This is the joint that a whole construction kit is built on; each robot uses 28, so 2,800 a year. It holds four parallel wooden rods, 4.76 mm in diameter, at the corners of a 26 mm square. Pupils must be able to snap the rods in from the side, in two opposite directions, or push them in endwise, and pull them out again many times. On the centreline, midway between the rods, it also takes a 9.55 mm square plug from either face. The plug's two barbs stand 0.35 mm proud and have to catch 13 mm behind the face that it enters. A robot of 1.1 kg may be lifted by one bundle of rods with two of these on it, so allow 5.5 N on each. Indoor use.

I make it a cross of constant section, 13 mm thick because the plug's barbs catch there. Each leg ends in a jaw that is 4.46 mm across when empty. The 4.76 mm rod spreads it by 0.3 mm and is held by friction, without glue. The throat is 4.1 mm, so a rod snaps in from the side. A 1.2 mm slit runs from each jaw toward the middle and ends in a round root, which lets the two cheeks spring. The sides between the legs are hollowed, which leaves 3.5 mm of wall beside the 9.5 mm square socket. Socket and jaws have lead-ins at both faces, and the socket's far one gives the barbs their catch. Two 5 mm holes cross the middle. It is printed in PETG, lying flat, so that the jaws bend within the layers and not across them.

CAD program (CadQuery, mm):

```python
"""Connector."""

import math
import cadquery as cq

DOWEL_D = 4.76
PITCH = 26
HALF = PITCH / 2
CONNECTOR_T = 13
JAW_SET = 0.3  # a jaw is a spring: it is drawn and printed so much narrower than the dowel that spreads it
JAW_R = 4.4
THROAT = 4.1
LIP = 1.9  # from the dowel's axis to where the throat flares
SLIT_W = 1.2
SLIT_ROOT = 7
BAY_AT, BAY_FLOOR = 17.8, 8.3  # the hollow sides between the legs
SOCKET = 9.5
JAW_ROUND = 0.7
CROSS_HOLE = 5
LEAD_IN = 0.4
CORNERS = [(i, j) for i in (-1, 1) for j in (-1, 1)]


def mirrored(side):
    """The corners of an outline that is symmetric about Y, from those of its right side."""
    return [*side, *[(-x, y) for x, y in reversed(side)]]


def jaw_void(length):
    """The room in one empty jaw: two arcs of the dowel's radius, each set in from the origin, and a throat that flares toward +Y."""
    throat = (
        cq.Workplane("XY")
        .polyline(mirrored([(THROAT / 2, 0), (THROAT / 2, LIP), (THROAT / 2 + 1, LIP + 3)]))
        .close()
        .extrude(length)
    )
    return (
        cq.Workplane("XY")
        .moveTo(JAW_SET / 2, 0)
        .circle(DOWEL_D / 2)
        .extrude(length)
        .intersect(cq.Workplane("XY").moveTo(-JAW_SET / 2, 0).circle(DOWEL_D / 2).extrude(length))
        .union(throat)
    )


def jaw_mouths(length):
    """Lead-ins for both ends of a jaw."""
    r = DOWEL_D / 2 - JAW_SET / 4
    return (
        cq.Workplane("XZ")
        .polyline([(0, 0), (r + LEAD_IN, 0), (r - LEAD_IN, 2 * LEAD_IN), (r - LEAD_IN, length - 2 * LEAD_IN), (r + LEAD_IN, length), (0, length)])
        .close()
        .revolve(360, (0, 0, 0), (0, 1, 0))
    )


def square_socket(depth):
    """The room in a square through socket whose mouth is at z = 0, with its lead-ins."""
    mouth = SOCKET + 2 * LEAD_IN
    return (
        cq.Workplane("XY")
        .rect(mouth, mouth)
        .workplane(offset=LEAD_IN)
        .rect(SOCKET, SOCKET)
        .workplane(offset=depth - 2 * LEAD_IN)
        .rect(SOCKET, SOCKET)
        .workplane(offset=LEAD_IN)
        .rect(mouth, mouth)
        .loft(ruled=True)
    )


def cross_body(length):
    """The connector's body: four slit legs, whose jaws open toward +Y and -Y."""
    lean = math.atan2(BAY_AT - HALF, HALF)
    tx, ty, tip = HALF - JAW_R * math.cos(lean), HALF + JAW_R * math.sin(lean), HALF + JAW_R / math.sqrt(2)
    body = (
        cq.Workplane("XY")
        .moveTo(-tx, ty)
        .threePointArc((0, BAY_FLOOR), (tx, ty))
        .threePointArc((tip, tip), (ty, tx))
        .threePointArc((BAY_FLOOR, 0), (ty, -tx))
        .threePointArc((tip, -tip), (tx, -ty))
        .threePointArc((0, -BAY_FLOOR), (-tx, -ty))
        .threePointArc((-tip, -tip), (-ty, -tx))
        .threePointArc((-BAY_FLOOR, 0), (-ty, tx))
        .threePointArc((-tip, tip), (-tx, ty))
        .close()
        .extrude(length)
    )
    void = jaw_void(length)
    slit_at = (HALF + SLIT_ROOT) / 2
    slit_length = (HALF - SLIT_ROOT) * math.sqrt(2) + SLIT_W
    for i, j in CORNERS:
        slit = (
            cq.Workplane("XY")
            .moveTo(i * slit_at, j * slit_at)
            .slot2D(slit_length, SLIT_W, 45 * i * j)
            .extrude(length)
        )
        jaw = void.rotate((0, 0, 0), (0, 0, 1), 90 - 90 * j).translate((i * HALF, j * HALF, 0))
        body = body.cut(jaw).cut(slit)
    return body.edges("|Z").filter(lambda e: abs(e.Center().y) > HALF + LIP + 1).fillet(JAW_ROUND)


result = cross_body(CONNECTOR_T).cut(square_socket(CONNECTOR_T))
mouths = jaw_mouths(CONNECTOR_T)
for i, j in CORNERS:
    result = result.cut(mouths.translate((i * HALF, j * HALF, 0)))
for plane in ("XZ", "YZ"):
    result = result.cut(
        cq.Workplane(plane, origin=(0, 0, CONNECTOR_T / 2)).circle(CROSS_HOLE / 2).extrude(HALF, both=True)
    )
```
